- Bolt of a handle lock: turned by the key, it hooks behind a fixed ledge and keeps the handle shut.
- Datum: lock axis and the tongue's front face; locked position points up; mm.
- Drive: 4.85 square, 1.8 long, behind a round shoulder 9 across. An M3 screw with a 7 mm washer holds the tongue from behind.
- Ledge: begins 6.7 above the axis; at least 2 of overlap is wanted.
- Turn: 90° to the right. The stops are two faces, each 3.2 from the axis, on a rim of inside radius 5.6.
- Room: 9.9 radius over that turn; 2.2 deep behind the front face, up to the washer's seat.
- Loads: 245 N backward at 8 from the axis when someone pulls the handle; 0.5 N m against the stops.
- Greased, behind a sealed cover. 50,000 a year.

The whole pull on the handle hangs on this piece, so it is C45 steel, blanked, hardened to about 36 HRC and zinc plated. It is 2 mm thick. Even with no help from the washer, the section through the square hole, 5.6 mm wide in all, would carry 245 x 8 = 1,960 N mm, or 525 MPa, well below what steel of that hardness stands.

The arm is 9.4 mm long and overlaps the ledge by 2.7 mm. Its end corners are rounded 3 mm: square ones would sweep a 9.9 mm radius and use up all the room, while rounded ones stay within 9.4.

A width of 6.4 mm puts each flank 3.2 mm from the axis, where it meets the stop faces squarely. The hub, R5.3, turns inside the rim with 0.3 mm to spare and leaves metal round the 5 mm square hole. That hole is slightly larger than the drive, so the tongue drops on after plating.

The model, in CadQuery:

```python
"""Tongue. Its back face lies at z = 0, its front face at z = 2."""

import math
import cadquery as cq

TAIL_AF = 5
TONGUE_T, TONGUE_W, TONGUE_L, TONGUE_HUB = 2, 6.4, 9.4, 5.3

# height at which the sides of the tongue meet the hub
neck_y = math.sqrt(TONGUE_HUB**2 - (TONGUE_W / 2) ** 2)

tail_hole = cq.Workplane("XY").rect(TAIL_AF, TAIL_AF).extrude(TONGUE_T).edges("|Z").fillet(0.6)

tongue = (
    cq.Workplane("XY")
    .moveTo(TONGUE_W / 2, neck_y)
    .lineTo(TONGUE_W / 2, TONGUE_L)
    .lineTo(-TONGUE_W / 2, TONGUE_L)
    .lineTo(-TONGUE_W / 2, neck_y)
    .threePointArc((0, -TONGUE_HUB), (TONGUE_W / 2, neck_y))
    .close()
    .extrude(TONGUE_T)
    .edges("|Z").edges("<Y").fillet(0.5)
    .edges("|Z").edges(">Y").fillet(3)
    .cut(tail_hole)
)

result = tongue
```
